A floor-cleaning robot drags a squeegee behind it on four short links. This part holds the fixed ends of the two links on one side, below the robot's steel floor plate.

- Datum: the plate's underside, and a plumb line through both pivots.
- Pivots: 50 and 100 mm below the plate. Each is a shoulder screw with a 10 mm shoulder and an M8 thread, put in from the outer side.
- The links swing 0.5 mm outside the part's outer face and run forward from the pivots.
- An actuator's body begins 10 mm inside that outer face. With the blade on the floor it lies above and ahead of the upper screw's end, and passes it at about 2.5 mm.
- Worst load, when the blade snags: 1,500 N rearward at the lower pivot and 1,100 N forward at the upper one.
- Wet surroundings with detergent.
- 600 a year.

The load lies in the plane of the links, so a flat plate on edge is enough. S235 is laser-cut, tapped, welded to the floor plate and coated with it. At 8 mm it gives an M8 screw one diameter of thread, and it leaves 2 mm to the actuator. The screws' threads are 13 mm long and stand out 5 mm on the inner side, where the actuator's body passes beside them.

The plate is 32 mm wide at its foot and 56 mm at the weld, because the bending moment grows upward. The worst section is at the upper hole: 1,500 N × 50 mm is 75 N m, on about 2,450 mm³, or 31 MPa. So stiffness and thread length set the thickness, not strength. The slope is all on the front edge; the rear edge stays plumb, 16 mm behind the pivots. The foot's corners are rounded by 14 mm round the lower pivot.

The model, in FreeCAD:

```python
"""Hanger, drawn flat: x is forward, y is up and z is the thickness. The origin is on the floor, 270 mm below the floor plate's underside and 180 mm ahead of the pivots."""

import FreeCAD as App
import Part
from FreeCAD import Vector

SEAT_Z = 280  # top of the base plate
BASE_T = 10
BAR_T = 8
UNDER_Z = SEAT_Z - BASE_T
WIPER_PIVOTS = ((-65, 140), (-65, 190))
WIPER_REACH = 115
WIPER_DROP = 30

HANGER_PIVOTS = [(y - WIPER_REACH, z + WIPER_DROP) for y, z in WIPER_PIVOTS]

(y, low), _ = HANGER_PIVOTS
corners = [(y - 16, UNDER_Z), (y - 16, low - 16), (y + 16, low - 16), (y + 40, UNDER_Z)]
outline = Part.makePolygon([Vector(u, v, 0) for u, v in corners + corners[:1]])
hanger = Part.Face(outline).extrude(Vector(0, 0, BAR_T))

# round the two upright edges at the low end
low_edges = [
    e for e in hanger.Edges
    if abs(e.CenterOfMass.y - (low - 16)) < 1e-4 and abs(e.CenterOfMass.z - BAR_T / 2) < 1e-4
]
hanger = hanger.makeFillet(14, low_edges)

for u, v in HANGER_PIVOTS:
    hanger = hanger.cut(Part.makeCylinder(8 / 2, BAR_T + 2, Vector(u, v, -1)))

result = hanger
Part.show(result)
```
